We need the outer panel that closes the drive bay of a farm carrier, 400 a year. It keeps out mud and hands and comes off for service. Heights are from the ground, lengths from the middle of the machine.

The frame behind it has nine M6 rivet nuts: at height 559 at 0 and ±313; at 425 at ±313; at 292 at ±131 and ±365. Their heads stand 0.5 mm proud. They sit in four tubes, which are drilled before they are welded together. The housing above leaves a notch ±362 wide up to height 598, with shoulders at 516 running out to ±443. Its face lies 2 mm outside the frame's, and the panel should finish flush with it.

The bay's lowest tubes end at 272. Tyres of 270 mm radius turn at ±695, height 270, just inboard of the panel's plane. A charging socket with a 16 mm thread sits at +367, height 347. No load beyond knocks and thrown stones.

The panel has to lie flat, come off often and weigh little, so I cut it from 1.5 mm 5052 sheet by laser and powder coat it. It weighs about 1.1 kg; steel of the same thickness would weigh nearly three times that. On rivet heads 0.5 mm high, 1.5 mm of sheet ends flush with the housing.

The outline follows the housing with a 1 mm gap: 722 mm wide in the notch and 886 mm under the shoulders. From there the ends slope in to 814 mm at height 263, which covers the lowest tubes and leaves 14 mm to the tyres seen from the side.

Nine 9 mm holes take the M6 screws, and a 16.3 mm hole takes the socket. The usual 6.6 mm would let a nut lie only 0.3 mm out of place, and a welded frame of this size strays by about 1 mm; 9 mm allows 1.5 mm. The screws have flanged button heads, 13.6 mm across, which still lap the sheet by 0.8 mm when a nut is that far out. As the holes leave more play than the 1 mm gap to the housing, the panel is centred in the notch before the screws are tightened. The corners have 2 mm radii. The panel is too large to tumble, so its outer edges are broken 0.2 mm by hand.

The model, in FreeCAD:

```python
"""Drive cover, drawn flat: X is the length from the machine's middle, Y the height from the ground, and Z runs through the sheet."""

import FreeCAD as App
import Part
from FreeCAD import Vector

BOTH = (1, -1)
CLEAR = {3: 3.4, 4: 4.5, 5: 5.5, 6: 6.6, 8: 9, 10: 11}
EDGE_BREAK = 0.2  # by hand, on the cut edges that a hand meets on pieces too large to tumble
END_FOOT_Z = 483
SKIRT_Z = 516
ARCH = [(443, SKIRT_Z), (568, 582), (820, 582), (940, END_FOOT_Z)]
NOTCH_X, NOTCH_Z = 362, 598
COVER_T, COVER_GAP, COVER_FOOT_X, COVER_FOOT_Z = 1.5, 1, 407, 263
POST_X = 313
COVER_TOP_SCREWS, COVER_TOP_Z = (-POST_X, 0, POST_X), 559
COVER_MID_Z = 425
COVER_LOW_SCREWS, COVER_LOW_Z = (-365, -131, 131, 365), 292
COVER_SCREWS = [*((x, COVER_TOP_Z) for x in COVER_TOP_SCREWS), *((s * POST_X, COVER_MID_Z) for s in BOTH), *((x, COVER_LOW_Z) for x in COVER_LOW_SCREWS)]
SOCKET_AT, SOCKET_D = (367, 347), 16  # GX16 charging socket


def reflected(half):
    """A whole outline from its half at x > 0."""
    return [*half, *((-x, y) for x, y in reversed(half))]


def rim_edges(plate):
    """The outline of a flat piece, on both of its faces."""
    skins = sorted(plate.Faces, key=lambda f: f.CenterOfMass.z)
    return skins[0].OuterWire.Edges + skins[-1].OuterWire.Edges


shoulder_z, side_x = SKIRT_Z - COVER_GAP, NOTCH_X - COVER_GAP
outline = [Vector(x, y, 0) for x, y in reflected([(COVER_FOOT_X, COVER_FOOT_Z), (ARCH[0][0], shoulder_z), (side_x, shoulder_z), (side_x, NOTCH_Z - COVER_GAP)])]
cover = Part.Face(Part.makePolygon(outline + outline[:1])).extrude(Vector(0, 0, COVER_T))
corners = [e for e in cover.Edges if abs(e.Vertexes[0].Z - e.Vertexes[-1].Z) > COVER_T / 2]
cover = cover.makeFillet(2, corners)

# wide for M6, as the welded frame's nuts stray by about 1; flanged heads cover them
holes = [Part.makeCylinder(CLEAR[8] / 2, COVER_T + 2, Vector(x, y, -1)) for x, y in COVER_SCREWS]
holes.append(Part.makeCylinder(SOCKET_D / 2 + 0.15, COVER_T + 2, Vector(*SOCKET_AT, -1)))
cover = cover.cut(holes)
cover = cover.makeChamfer(EDGE_BREAK, rim_edges(cover))

result = cover
Part.show(result)
```
